- Closes the end of a robot's knee joint, steadies a sliding lock pin and limits its travel.
- Datum: the joint's end face, on the pin's axis; z outward, mm.
- End face: 33 across, with an opening that clears a circle of 21.9. Pilot holes for 2.2 mm tapping screws lie 13.2 from the axis, above and below.
- Pin: 7.95 across, pulled outward by hand.
- A toothed disc on the pin has its outer face at z -15.5 when locked, and must stop after 5.5 of travel.
- A coil spring round the pin, 15 outside and 12.8 inside, pushes the disc inward from z 0 with about 15 N.
- A knob on the pin comes as near as z 4. It must touch neither the part nor its screw heads, which are 1.8 high.
- A hard tug may reach 100 N. No lubrication.
- 2,000 a year.

The pin slides dry, so acetal it is, moulded in one piece with all three functions.

A 3 mm flange, 33 mm across, covers the joint's end. From it a hub runs 10 mm inward; its end is the stop that meets the disc after 5.5 mm. A 100 N tug on the hub's 55 mm² end is under 2 MPa. Hub and flange together guide the pin over 13 mm, with a bore of 8.1 mm at its narrowest.

The hub is 12.2 mm across at its root, so it also centres the spring, which seats on the flange. Outside the spring a ring 2 mm deep and 21.4 mm across locates the part in the opening.

The two screw heads are sunk by 1.4 mm. They then stand 0.4 mm proud, at z 3.4, and clear the knob by about 0.6 mm. Everything draws along one axis, so the mould needs no slides.

The model, in FreeCAD:

```python
"""Lock guide."""

import math
import FreeCAD as App
import Part
from FreeCAD import Vector

PIVOT_D = 8
BARREL_END_R = 16.5
BARREL_HALF = 32
LANDS = (90, 270)
LAND_R = 10.2
DISC_T = 8
DISC_X = -8.5
LOCK_TRAVEL = 5.5
GUIDE_T = 3
GUIDE_SINK = 1.4
GUIDE_SCREW_R = 13.2


def radial(r, degrees):
    return r * math.cos(math.radians(degrees)), r * math.sin(math.radians(degrees))


def turned(profile):
    """Revolves corners (radius, height) about the Z axis."""
    points = [Vector(r, 0, z) for r, z in profile]
    face = Part.Face(Part.makePolygon(points + points[:1]))
    return face.revolve(Vector(0, 0, 0), Vector(0, 0, 1), 360)


stop = -DISC_X + DISC_T + LOCK_TRAVEL - BARREL_HALF  # the disc meets the end of the hub
guide = turned([
    (PIVOT_D / 2 + 0.05, 0),
    (PIVOT_D / 2 + 0.16, stop),
    (5.9, stop),
    (6.1, 0),
    (8.2, 0),
    (8.3, -2),
    (LAND_R + 0.4, -2),
    (LAND_R + 0.5, 0),
    (BARREL_END_R, 0),
    (BARREL_END_R - 0.1, GUIDE_T - 0.5),
    (BARREL_END_R - 0.6, GUIDE_T),
    (PIVOT_D / 2 + 0.1, GUIDE_T),
])
for a in LANDS:  # the heads lie under the knob's deepest seat
    x, y = radial(GUIDE_SCREW_R, a)
    guide = guide.cut(Part.makeCylinder(1.2, GUIDE_T + 2, Vector(x, y, -1)))
    guide = guide.cut(Part.makeCylinder(2.3, GUIDE_SINK + 1, Vector(x, y, GUIDE_T - GUIDE_SINK)))

result = guide
Part.show(result)
```
